This yoke surrounds a circuit breaker's 14 x 1.5 mm heater leg, its single turn, and must pull in a hinged armature by 2,000 A but not at 1,000 A. It sits on the leg's rear face, held by two 2.5 mm rivets 6.4 mm apart; the armature, 1.5 mm thick, 25.8 mm wide (14 mm at a neck from 3.2 to 5.4 mm above the pivot) and 24 mm high above a 22.4 mm wide tail, pivots where they meet, 20.2 mm below the rivets and 6.4 mm in front of that face, and swings from 14° open to parallel with the leg. A spring of 0.5 mm wire, hooked on 33.4 mm below the rivets and 8.9 mm to one side, pulls with 9.5 N and holds the armature open with 21.5 N mm; a 1.5 mm hexagon key passes on the centreline 32.2 mm below the rivets, the compartment is 27 mm wide, and we need 150,000 a year.

One turn gives little pull, so the steel must lead the flux round the leg and across the armature's gap. A U folded from 1.5 mm low-carbon sheet does that, and keeps little magnetism once the current stops.

- **Pole faces.** The flanks stand 22.8 mm apart and end in faces 24 mm high. Pull-in is estimated at 1,350 A, to be tested. Pull grows with the square of current, so 1,000 A gives 55% of what is needed and 2,000 A gives 2.2 times.
- **Hinge.** A notch in each flank carries the armature's edge, and its sloping wall stops the armature at 14°. At most 2.5 mm of steel under each notch lets little flux bypass the gap.
- **Spring anchor.** The back continues downward as a plate. The spring hooks round a 1.6 mm bridge between two holes, and a 2.5 mm hole passes the key.

It is made in one progressive die, then zinc plated.

The part in OpenSCAD (millimetres):

```openscad
// Magnet. x runs forward, y up and z across: the leg's rear face is at x = 40.2, the rivets are at y = 55.7, and the centreline is at z = 0.

$fn = 96;
eps = 0.01;

SHEET = 1.5;
HEATER_X = [29.5, 40.2];
BIMETAL_Y = [19.5, 59.5];
RIVET_D = 2.5;
RIVET_Y = 55.7;
RIVET_Z = 3.2;
MAGNET_X = HEATER_X[1] - SHEET;
MAGNET_HALF = 11.4;
MAGNET_Y = [30.5, BIMETAL_Y[1]];
CALIBRATION_Y = 23.5;
KEY_HOLE_D = 2.5;
KNIFE_EDGE = [46.6, 35.5];
ARMATURE_LEAN = 14;
NOTCH_FLOOR = 2.5;
PIVOT_EAR_H = 3.2;
RETURN_SPRING_Z = 8.9;
RETURN_HOOK_Y = 21.8;

// A point of a piece that stands at origin, turned by angle.
function turned(point, angle, origin = [0, 0]) =
    let (c = cos(angle), s = sin(angle))
    [origin[0] + c * point[0] - s * point[1], origin[1] + s * point[0] + c * point[1]];

// The arc of radius r that rounds corner p between its neighbours a and b.
function corner_arc(a, p, b, r) =
    let (
        u = (a - p) / norm(a - p),
        v = (b - p) / norm(b - p),
        half = acos(u * v) / 2,
        center = p + (u + v) / norm(u + v) * r / sin(half),
        first = p + u * r / tan(half) - center,
        start = atan2(first[1], first[0]),
        sweep = -sign(cross(u, v)) * (180 - 2 * half),
        steps = ceil($fn * abs(sweep) / 360)
    )
    [for (i = [0:steps]) center + r * [cos(start + sweep * i / steps), sin(start + sweep * i / steps)]];

// A polygon with round corners; a third number is that corner's own radius.
module outline(corners, radius = 0.8) {
    n = len(corners);
    xy = [for (c = corners) [c[0], c[1]]];
    polygon([
        for (i = [0:n - 1])
            let (r = is_undef(corners[i][2]) ? radius : corners[i][2])
            each r > 0 ? corner_arc(xy[(i + n - 1) % n], xy[i], xy[(i + 1) % n], r) : [xy[i]]
    ]);
}

module holes(points, d) {
    for (p = points)
        translate(p) circle(d = d);
}

// The web of a sheet channel with its two bends, along y; the flanks rise from it in x, half from the middle.
module web(origin, length, half, r) {
    end = r + SHEET + eps;  // reaches into the flanks
    outer = half + SHEET;
    translate(origin + [0, length, 0])
        rotate([90, 0, 0])
            linear_extrude(length)
                outline([
                    [0, -outer, r + SHEET], [end, -outer, 0], [end, -half, 0], [SHEET, -half, r],
                    [SHEET, half, r], [end, half, 0], [end, outer, 0], [0, outer, r + SHEET]
                ]);
}

// Holes through the back: two for the rivets, and one for the key.
module cross_holes(x, d) {
    for (side = [-1, 1])
        translate([x, RIVET_Y, side * RIVET_Z])
            rotate([0, 90, 0])
                cylinder(r = RIVET_D / 2 + 0.05, h = 2 * SHEET + 2 * eps, center = true);
    translate([x, CALIBRATION_Y, 0])
        rotate([0, 90, 0])
            cylinder(d = d, h = 2 * SHEET + 2 * eps, center = true);
}

x = KNIFE_EDGE[0];
y = KNIFE_EDGE[1];
root = MAGNET_X + SHEET + 1;
low = MAGNET_Y[0];
top = MAGNET_Y[1];
wide = MAGNET_HALF + SHEET;

// flank with pole face and notch
module flank() {
    ear = turned([SHEET, 3.6], -ARMATURE_LEAN, KNIFE_EDGE);
    seat = turned([SHEET, 0], -ARMATURE_LEAN, KNIFE_EDGE);
    translate([0, 0, MAGNET_HALF])
        linear_extrude(SHEET)
            outline([
                [root, low, 0], [root + 1, low],
                [x - 2.6, y - NOTCH_FLOOR, 1.5], [x + 4.3, y - NOTCH_FLOOR, 2],
                [x + 4.3, y + PIVOT_EAR_H, 0.5],
                [ear[0], ear[1], 0.5], [seat[0], seat[1], 0],
                [x, y, 0], [x, top], [root, top, 0]
            ]);
}

// the spring's anchor hangs from the back
module anchor() {
    side = [
        [wide, RETURN_HOOK_Y - 2.5, 0.8], [wide, low - 1.6, 0.8],
        [8.5, low - 1.6, 0.7], [8.5, low + eps, 0]
    ];
    translate([MAGNET_X, 0, 0])
        rotate([0, 90, 0])
            linear_extrude(SHEET)
                difference() {
                    outline(concat(side, [for (i = [3:-1:0]) [-side[i][0], side[i][1], side[i][2]]]));
                    // the spring hooks round the bridge between these two
                    holes([[-RETURN_SPRING_Z, RETURN_HOOK_Y]], 1.8);
                    holes([[-RETURN_SPRING_Z, RETURN_HOOK_Y + 4]], 3);
                }
}

difference() {
    union() {
        flank();
        mirror([0, 0, 1]) flank();
        web([MAGNET_X, low, 0], top - low, MAGNET_HALF, 1);
        anchor();
    }
    cross_holes(MAGNET_X, KEY_HOLE_D);
}
```
